Below the fan of a nitriding furnace, something must part the gas drawn up through the load from the gas thrown outward, which returns down the outside of a guide cylinder of 494 mm bore. It hangs from three stays, 20 mm across with M10 threads, on a 225 mm radius at 40°, 160° and 280°; from their lower ends, the lower edges of the 350 mm impeller's blades lie 11 mm higher and begin 220 mm across, the cylinder's rim is 10 mm lower, the load basket 20 mm lower, and guide ribs leave a clear circle of 496 mm. It works in ammonia at up to 580 °C, bears up to 800 Pa from the fan and must come off so that the impeller can be taken out downward; 30 a year.

The fan only moves gas through the load if what it throws out can't drop straight back to its inlet. A flat ring under the blades closes most of that way. It is cut from 3 mm 316 plate, for the hot ammonia.

The eye is 220 mm, the same as the circle where the blades' lower edges begin, so the ring covers those edges along their whole length. The outside is 480 mm. That leaves 8 mm to the guide ribs all round, for a lid that comes down a little off centre. It also leaves a slot of about 10 mm between the ring's edge and the cylinder's rim, 7 mm across and 7 mm high. That is 0.015 m², against 0.038 m² in the eye, so some of the gas still drops back without passing the load, and the fan's flow must be reckoned with that loss.

Three bolts hold it from below, and with it off, the impeller can drop between the stays. The holes are 12 mm for M10, which gives 1 mm each way for heat and for stays welded slightly out of place. Outside each hole 9 mm of plate remains.

The load is small: 800 Pa on 0.143 m² is 114 N, and with 34 N of weight each bolt holds about 50 N. A thin plate also leaves about 10 mm between the bolt heads and the basket.

The model, in build123d:

```python
"""Deflector. Its underside is z = 0, and its top, at z = 3, lies against the stays' lower ends."""

from math import cos, radians, sin
from build123d import *

BAFFLE_T = 3
DEFLECTOR_R = 240
DEFLECTOR_EYE = 220
STAY_R = 225
STAY_AZ = (40, 160, 280)
STAY_BOLT = 10
ON_FLOOR = (Align.CENTER, Align.CENTER, Align.MIN)
CUT = Mode.SUBTRACT


def around(r, count, start=0):
    return [(r * cos(radians(start + 360 * k / count)), r * sin(radians(start + 360 * k / count))) for k in range(count)]


def boss(d, z0, z1, at=((0, 0),), mode=Mode.ADD):
    with Locations(*[(x, y, z0) for x, y in at]):
        Cylinder(d / 2, z1 - z0, align=ON_FLOOR, mode=mode)


def bore(d, z0, z1, at=((0, 0),)):
    boss(d, z0, z1, at, CUT)


with BuildPart() as deflector:
    boss(2 * DEFLECTOR_R, 0, BAFFLE_T)
    bore(DEFLECTOR_EYE, 0, BAFFLE_T)
    bore(STAY_BOLT + 2, 0, BAFFLE_T, around(STAY_R, len(STAY_AZ), STAY_AZ[0]))

result = deflector.part
```
